In a laboratory balance, an upright stem passes the pan's load into the hanger of the weighing cell. It also receives a built-in calibration weight. Heights are from the hanger's top face, which is 12 mm wide and has a 4.0 mm hole, 10 mm deep.

- A cone with a 4.0 mm bore slides on the stem, between 6 and 34 mm. It sinks 1 mm under overload and must slide freely.
- A 3.2 mm DIN 6799 circlip stops the cone at 34 mm.
- A spring, 8.6 mm outside, 15 mm free, 1.07 N/mm, pushes up on the cone at 14 mm. Preload: 5.3 N.
- The ring weight, 100 g, has a 14 mm bore that opens at 45° to 17 mm underneath. It must come to rest centred, its underside at 2 mm.
- The pan's underside is at 37 mm and can sink 1 mm.
- Worst load: 20 N on the pan, 40 mm off the axis.
- Clip and spring must be earthed to the hanger.
- Quantity: 3,000 a year.

Pan and calibration weight must load the cell on the same axis, so spindle, cup and spigot are turned in one chucking. Stainless 303 machines well and needs no plating.

The spindle is 3.93 mm across with 15 µm of PTFE, which leaves the cone 0.04 mm of play. If the stem alone took the worst push, 20 x 40 = 800 N mm would give 134 MPa in the spindle, below the steel's yield of roughly 240 MPa. The spindle ends at 35.6 mm, still under the pan when that has sunk.

The weight rests on a 20 mm cup with its face at 2 mm. A 45° cone, 16.8 mm across at that face, enters the weight's chamfer with 0.1 mm a side and centres it. The cone's flat top at 4 mm is the spring's seat: 10 mm of length left, so 5 mm x 1.07 = 5.3 N.

Below, a 10 mm shoulder stands wholly on the hanger, and an 8 mm spigot is bonded in the hole with silver-filled epoxy, which conducts. Groove, cup and spigot stay free of PTFE to conduct.

The model, in CadQuery:

```python
"""Stem."""

import cadquery as cq

COLLAR_Z = 85
STOP_RING_T = 2
BLOCK_Z = (18, 60)
CUP_D, CUP_T, SPRING_SEAT_Z, SPINDLE_D, STEM_TOP_Z, OVERLOAD_TRAVEL = 20, 2, 64, 3.93, 95.6, 1
CONE_H = 6
CLIP_GROOVE = 3.2
CLIP_T = 0.6
CONE_Z = COLLAR_Z + STOP_RING_T + OVERLOAD_TRAVEL

SPIGOT_L, CLIP_Z = 8, CONE_Z + CONE_H - BLOCK_Z[1]
STEM_UNDER = [(SPINDLE_D / 2 - 0.4, -SPIGOT_L), (SPINDLE_D / 2, 0.4 - SPIGOT_L), (SPINDLE_D / 2, 0), (5, 0), (5, 0.5), (CUP_D / 2, 0.5)]
STEM_OVER = [(CUP_D / 2, CUP_T), (8.4, CUP_T), (6.4, SPRING_SEAT_Z - BLOCK_Z[1]), (SPINDLE_D / 2, SPRING_SEAT_Z - BLOCK_Z[1]),
             (SPINDLE_D / 2, STEM_TOP_Z - BLOCK_Z[1] - 0.3), (SPINDLE_D / 2 - 0.3, STEM_TOP_Z - BLOCK_Z[1])]

stem = (
    cq.Workplane("XZ")
    .polyline([(0, -SPIGOT_L), *STEM_UNDER, *STEM_OVER, (0, STEM_OVER[-1][1])])
    .close()
    .revolve(360, (0, 0, 0), (0, 1, 0))
)

# groove for DIN 6799 3.2
groove = (
    cq.Workplane("XY", origin=(0, 0, CLIP_Z - 0.05))
    .circle(6 / 2)
    .circle(CLIP_GROOVE / 2)
    .extrude(CLIP_T + 0.05)
)

result = stem.cut(groove)
```
